Main shaft of a servo motor. Stations are mm behind the mounting face; minus is ahead of it.

- Output: 22 h6 from −58 to −18, 6 × 6 × 25 key, M5 thread 12 deep.
- Front bearing: 30 bore, 3.5 to 19.5, put on from the tip; a DIN 471 circlip ahead of it. The cover's hole is 31; its recess, −6 to −1, takes an optional 30 × 42 oil seal, which runs on the shaft.
- Two rotor cores: 34 H7 bore, 35 to 107, pressed on.
- Brake hub: 25 H6 bore, 120 to 140, pressed on; 8 × 7 × 18 key in line with the output key; circlip behind.
- Rear bearing: 20 bore, 157 to 169.
- Lip seal for 14 mm, 171 to 175.
- Encoder: 9 mm socket from 176, 11 deep; M4 thread 10 deep.
- Loads: 686 N across the tip, 343 N along, 23.3 N m; 3000 rpm.
- 12,000 a year.

Everything slides on from one end or the other, so the shaft is thickest between the front bearing and the cores. A 38 mm shoulder there stops both. From it the diameters step down to the tip and to the tail. The collar ahead of the front bearing is 29.9 ± 0.02, ground, so the 30 mm ring passes over it and the optional oil seal can run on it. The seal needs 30 h11, 29.87 at least; a collar turned to 29.8 would be 0.07 too small.

C45 is strong enough, but untreated it is too soft under the lip seals. At the root of the output end, the side load gives 686 × 40 / (π × 22³ / 32) = 26 MPa, and peak torque 11 MPa in shear. A 1 mm fillet softens that corner. A lip seal wants a track of at least 45 HRC, and 55 above 4 m/s; untreated C45 is under 20. The 14 mm seat runs at 2.2 m/s and the collar at 4.7, so where the seals run the seat is induction hardened to at least 45 HRC and the collar to at least 55, before grinding. The collar's hard band, −6 to −1, stops short of the circlip groove.

It is turned, the keyways are milled, the seal tracks are hardened, and all seats and the collar are ground between centres in one holding, so bearings, rotor and encoder run on one axis. Both tapped ends therefore carry 60-degree centres. The core seat is 34.05 and the hub seat 25.03, for press fits. The output keyway is 3.5 deep and open at the tip.

The model, in CadQuery:

```python
"""Shaft."""

import cadquery as cq

PITCH = {2: 0.4, 3: 0.5, 4: 0.7, 5: 0.8, 6: 1.0}
FLANGE_T = 12
FRAME_L = 121
HOUSING_L = 43
AT_FRAME = FLANGE_T
AT_HOUSING = AT_FRAME + FRAME_L
AT_REAR = AT_HOUSING + HOUSING_L
FRONT_BEARING = (30, 62, 16, 40)
REAR_BEARING = (20, 42, 12, 27)
AT_FRONT_BEARING = 3.5
AT_REAR_BEARING = 157
AT_RETAINER = AT_FRONT_BEARING + FRONT_BEARING[2]
CIRCLIPS = {30: (28.6, 1.5, 3.5, 5), 25: (23.9, 1.2, 3, 4.4), 15: (14.3, 1, 2.2, 3.6)}  # DIN 471: groove, thickness, width, height of the lugs
SHEETS = 144
SHEET_T = 0.5
AT_STACK = 35
STACK_L = SHEETS * SHEET_T
CORE_BORE = 34
SHAFT_OUT, END_D, END_L, COLLAR_D, COLLAR_FILLET = 58, 21.99, 40, 29.9, 1  # collar +-0.02, the optional oil seal's track: induction hardened from -6 to -1, 55 HRC at least, then ground
KEYWAY_W = 5.97
KEYWAY_L = 28
KEYWAY_DEPTH = 3.5
END_THREAD, END_DRILL, END_CENTRE = 12, 16, 7
SHOULDER_D, NECK_D, CORE_PRESS, RING_PRESS = 38, 32, 0.05, 0.01
HUB_SEAT_D, HUB_PRESS, HUB_KEY, HUB_KEYWAY_DEPTH = 25, 0.03, (8, 7, 18), 4
STUB_D, TAIL_D, TAIL_L, TAIL_THREAD, TAIL_DRILL, TAIL_CENTRE = 14, 8.98, 10, 10, 13, 5.4  # stub, the lip seal's track: induction hardened from 171 to 175, 45 HRC at least, then ground
HUB_L = 20
AT_HUB = 120


def section(*points):
    """Half section (radius, z) for a revolve about z."""
    return cq.Workplane("XZ").polyline(points).close()


def tapped(body, end, size, thread, drilled, centre):
    """Blind tapped hole with a 60 degree centre, into the selected end face."""
    body = body.faces(end).workplane().cskHole(size, centre, 60, thread)
    return body.faces(end).workplane().hole(size - PITCH[size], drilled)


def shaft_profile(stock=0):
    """(radius, station) from the tip to the tail; the ground seats stand out by stock."""
    end, collar, shoulder, neck, stub, tail = END_D / 2 + stock, COLLAR_D / 2 + stock, SHOULDER_D / 2, NECK_D / 2, STUB_D / 2 + stock, TAIL_D / 2 + stock
    front, rear = ((bearing[0] + RING_PRESS) / 2 + stock for bearing in (FRONT_BEARING, REAR_BEARING))
    core, hub, step = (CORE_BORE + CORE_PRESS) / 2 + stock, (HUB_SEAT_D + HUB_PRESS) / 2 + stock, END_L - SHAFT_OUT
    core_end, bearing_end = AT_STACK + STACK_L, AT_REAR_BEARING + REAR_BEARING[2]
    return [(end - 0.7, -SHAFT_OUT), (end, 0.7 - SHAFT_OUT), (end, step), (collar - 1.5, step), (collar, step + 1.5), (collar, AT_FRONT_BEARING - 1.5), (front, AT_FRONT_BEARING - 0.3), (front, AT_RETAINER),
            (shoulder - 0.5, AT_RETAINER), (shoulder, AT_RETAINER + 0.5), (shoulder, AT_STACK), (core, AT_STACK), (core, core_end), (neck, core_end + 2), (neck, AT_HUB - 0.5), (neck - 0.5, AT_HUB),
            (hub, AT_HUB), (hub, AT_REAR_BEARING - 0.5), (hub - 0.5, AT_REAR_BEARING), (rear, AT_REAR_BEARING), (rear, bearing_end - 0.7), (rear - 0.7, bearing_end), (stub, bearing_end),
            (stub, AT_REAR - 1), (stub - 0.5, AT_REAR), (tail, AT_REAR), (tail, AT_REAR + TAIL_L - 0.5), (tail - 0.5, AT_REAR + TAIL_L)]


def circlip_groove(size, z):
    """The groove whose front flank lies at z."""
    groove, thickness, *_ = CIRCLIPS[size]
    profile = section((groove / 2, z), (size, z), (size, z + thickness + 0.1), (groove / 2, z + thickness + 0.1))
    return profile.revolve(360, (0, 0, 0), (0, 1, 0))


FRONT_GROOVE_AT, HUB_GROOVE_AT = AT_FRONT_BEARING - CIRCLIPS[30][1] - 0.1, AT_HUB + HUB_L - 0.1

part = section((0, -SHAFT_OUT), *shaft_profile(), (0, AT_REAR + TAIL_L)).revolve(360, (0, 0, 0), (0, 1, 0))

reach, step = END_D / 2 + 0.5, END_L - SHAFT_OUT
part = part.edges(cq.selectors.BoxSelector((-reach, -reach, step - 0.1), (reach, reach, step + 0.1), boundingbox=True)).fillet(COLLAR_FILLET)

part = part.cut(circlip_groove(30, FRONT_GROOVE_AT)).cut(circlip_groove(25, HUB_GROOVE_AT))

part = tapped(part, "<Z", 5, END_THREAD, END_DRILL, END_CENTRE)
part = tapped(part, ">Z", 4, TAIL_THREAD, TAIL_DRILL, TAIL_CENTRE)

end_keyway = (
    cq.Workplane("YZ", origin=(END_D / 2 - KEYWAY_DEPTH, 0, -SHAFT_OUT))
    .slot2D(2 * KEYWAY_L, KEYWAY_W, 90)
    .extrude(END_D / 2)
)
hub_keyway = (
    cq.Workplane("YZ", origin=(HUB_SEAT_D / 2 - HUB_KEYWAY_DEPTH, 0, AT_HUB + HUB_L / 2))
    .slot2D(HUB_KEY[2], HUB_KEY[0], 90)
    .extrude(HUB_KEY[1])
)

result = part.cut(end_keyway).cut(hub_keyway)
```
